This frame carries a patient's foot and swings about the ankle axis between two cheeks 154 mm apart. On each side a shaft stub is screwed on at the axis: 40 mm flange, 12 mm pilot, four M4 screws and, on the driven side, two 5 mm dowels on a 29 mm circle. The drive gives 32 N m, 60 at peak. A fixed 6 mm pin on each side, 29 mm from the axis and 15° above level ahead of it, must stop it 1° beyond a 70° swing, which takes the toe from 45° behind upright to 25° ahead. Two load cells under the sole plate are screwed to the inside of its back, 44 mm behind the axis, at 45 mm below and 110 mm above it. Between them two M3 screws, 48 mm apart and 35 mm above the axis, hold their circuit board, whose lead comes in through a grommet in a 10 mm hole, 72 mm above the axis. A calf support pivots in 12 mm bushes, 69 mm ahead of the axis and 14 mm below, and swings 70° too. Sixty a year.

Two sides and a back in one piece suggest a bent U. It is laser cut from 4 mm aluminium 5052, which bends well, and is 140 mm wide, so 7 mm remain to each cheek. Each corner is turned in two bends with a facet between.

Bent sides are never quite parallel, and the two stubs must share one axis. So a 42 mm round seat is milled 0.5 mm deep into each side after bending. That only makes the stubs square: pilot holes cut in the flat sheet can end up some tenths of a millimetre out of line. The laser must therefore cut the pilot and dowel holes 1 mm too small, and they are finished to 12 and 5 mm in the same setting as the seats. At 32 N m each dowel pushes with 1.1 kN on 3.5 mm of sheet: 63 MPa.

The stops need no extra parts. An arc slot 7 mm wide, centred on the axis, gives the 6 mm pin 0.5 mm of play at each end, which is 1° at 29 mm radius. Even if one pin takes the whole peak torque, it presses on the slot's end with only 86 MPa. A second slot limits the calf support. The sides are cut away towards heel and toe.

CAD program (build123d, mm):

```python
"""Stirrup."""

import math
from build123d import *

SIDES = (-1, 1)
UP, DOWN = (0, 0, 1), (0, 0, -1)
LOW = (Align.CENTER, Align.CENTER, Align.MIN)
CLEAR = {3: 3.4, 4: 4.5, 5: 5.5, 6: 6.6, 8: 9}  # clearance holes, ISO 273 medium
CLINCH = {3: (4.2, 6.3, 1.5), 4: (5.4, 7.9, 2), 5: (6.4, 8.7, 2)}  # self-clinching nuts: hole, body, height
PEDAL_RANGE = (-45, 25)
FACED = 0.5  # milled off each side after bending, so that the stubs' seats are square to the ankle axis
ANKLE_PCD = 58
MOTOR_TILT = 15
STOP_SLOT = 7
STUB_FLANGE = 40
STUB_PCD = 29
DOWEL = (5, 10)  # spring dowels: free of play in both stub and stirrup, which are reamed apart
STIRRUP_T, STIRRUP_HALF, STIRRUP_BACK, STIRRUP_Z = 4, 70, -48, (-85, 165)
STUB_Y = STIRRUP_HALF - FACED
CALF_PIVOT, CALF_STOP_R, CALF_STOP_SLOT = (69, -14), 32, 7.8
CALF_BUSH = (10, 12, 18, 1)
CELL_Z = (-45, 110)
CELL_HOLES = (18, 30)
SOLE_BOARD_Z = 35
SOLE_BOARD = (56, 36)
BOARD_EDGE = 4


def polar(length, angle, about=(0, 0)):
    return about[0] + length * math.cos(math.radians(angle)), about[1] + length * math.sin(math.radians(angle))


def slant(a, b):
    return math.degrees(math.atan2(b[1] - a[1], b[0] - a[0]))


def ring(diameter, angles):
    return [polar(diameter / 2, angle) for angle in angles]


SQUARE = range(45, 360, 90)


def drill(diameter, depth, points, along=DOWN):
    """Holes in the piece that is being built, from the points on its surface."""
    with Locations(*[Location(Plane(point, z_dir=along)) for point in points]):
        Cylinder(diameter / 2, depth, align=LOW, mode=Mode.SUBTRACT)


def cut_circles(diameter, points):
    with Locations(*points):
        Circle(diameter / 2, mode=Mode.SUBTRACT)


def outline(points):
    """A polygon as a face, to be added to a sketch; a third number rounds that corner."""
    corners = [Vector(p[0], p[1]) for p in points]
    face = Face(Wire.make_polygon(corners))
    if face.normal_at().Z < 0:
        face = Face(Wire.make_polygon(corners[::-1]))
    for corner, point in zip(corners, points):
        if len(point) > 2:
            face = face.fillet_2d(point[2], [face.vertices().sort_by_distance(corner)[0]])
    return face


def arc_slot(centre, radius, angles, width):
    """A slot with round ends, whose middle line runs between the two angles."""
    with BuildSketch(mode=Mode.PRIVATE) as slot:
        with BuildLine(mode=Mode.PRIVATE) as track:
            CenterArc(centre, radius, angles[0], angles[1] - angles[0])
        SlotArc(track.wire(), width)
    return slot.sketch


def folded(middle, thick, radius):
    """The section of a sheet that follows a middle line, with this inner radius at its bends; a third number gives a bend its own."""
    edges, ends = [], []
    for side in SIDES:
        last = polar(side * thick / 2, slant(*middle[:2]) + 90, middle[0])
        first = last
        for before, corner, after in zip(middle, middle[1:], middle[2:]):
            come = slant(before, corner)
            turn = (slant(corner, after) - come + 180) % 360 - 180
            hand, mean = math.copysign(1, turn), (corner[2] if len(corner) > 2 else radius) + thick / 2
            centre = polar(hand * mean, come + 90, polar(-mean * math.tan(math.radians(abs(turn) / 2)), come, corner))
            arc = [polar(mean - hand * side * thick / 2, come - hand * 90 + turn * share, centre) for share in (0, 0.5, 1)]
            edges += [Edge.make_line(last, arc[0]), Edge.make_three_point_arc(*arc)]
            last = arc[-1]
        final = polar(side * thick / 2, slant(*middle[-2:]) + 90, middle[-1])
        edges.append(Edge.make_line(last, final))
        ends.append((first, final))
    return Face(Wire(edges + [Edge.make_line(a, b) for a, b in zip(*ends)]))


def channel(half, floor, top, thick, facet=0):
    """The middle line of a U, from its outside sizes. One that is deeper than wide turns its corners in two bends, with a facet between."""
    y, z = half - thick / 2, floor + math.copysign(thick / 2, top - floor)
    side = [(y - facet, z), (y, z + facet), (y, top)] if facet else [(y, z), (y, top)]
    return [(-a, b) for a, b in reversed(side)] + side


STUB_PILOT = 12
STUB_DOWELS = ring(STUB_PCD, (0, 180))
CELL_SCREWS = [(way * y, z) for z, way in zip(CELL_Z, SIDES) for y in CELL_HOLES]
SOLE_BOARD_HOLES = [(side * (SOLE_BOARD[0] / 2 - BOARD_EDGE), SOLE_BOARD_Z) for side in SIDES]
SOLE_LEAD_Z, SOLE_LEAD_HOLE = 72, 10
STIRRUP_NUTS = ring(STUB_PCD, SQUARE)


def bent_stirrup():
    """As it comes off the press brake, but with pilot and dowel holes at their finished size; x points out of the sole and z to the toe."""
    back, (z0, z1), (px, pz) = STIRRUP_BACK, STIRRUP_Z, CALF_PIVOT
    with BuildPart() as stirrup:
        with BuildSketch(Plane.XY.offset(z0)):
            add(folded([(x, y) for y, x in channel(STIRRUP_HALF, back, px + 50, STIRRUP_T, facet=14)], STIRRUP_T, 5))
        extrude(amount=z1 - z0, dir=UP)
        with BuildSketch(Plane.XZ):
            add(outline([(back, z0), (back + 30, z0, 8), (px + 15, pz - 46, 20), (px + 48, pz - 34, 14), (px + 48, pz + 12, 14), (px + 15, pz + 28, 20),
                         (10, 50, 30), (back + 38, 105, 20), (back + 30, z1, 8), (back, z1)]))
            cut_circles(STUB_PILOT, [(0, 0)])
            cut_circles(DOWEL[0], STUB_DOWELS)
            cut_circles(CLINCH[4][0], STIRRUP_NUTS)
            cut_circles(CALF_BUSH[1], [CALF_PIVOT])
            add(arc_slot(CALF_PIVOT, CALF_STOP_R, PEDAL_RANGE, CALF_STOP_SLOT), mode=Mode.SUBTRACT)  # for the calf shell's stop screw
            add(arc_slot((0, 0), ANKLE_PCD / 2, [MOTOR_TILT + angle for angle in PEDAL_RANGE], STOP_SLOT), mode=Mode.SUBTRACT)  # for the ankle's stop pin
        extrude(amount=STIRRUP_HALF, both=True, mode=Mode.INTERSECT)
        drill(CLEAR[5], STIRRUP_T, [(back, y, z) for y, z in CELL_SCREWS], (1, 0, 0))
        drill(3, STIRRUP_T, [(back, y, z) for y, z in SOLE_BOARD_HOLES], (1, 0, 0))
        drill(SOLE_LEAD_HOLE, STIRRUP_T, [(back, 0, SOLE_LEAD_Z)], (1, 0, 0))
    return stirrup.part


STUB_SEAT = STUB_FLANGE + 2

with BuildPart() as stirrup:
    add(bent_stirrup())
    for side in SIDES:
        drill(STUB_SEAT, FACED, [(0, side * STUB_Y, 0)], (0, side, 0))

result = stirrup.part
```
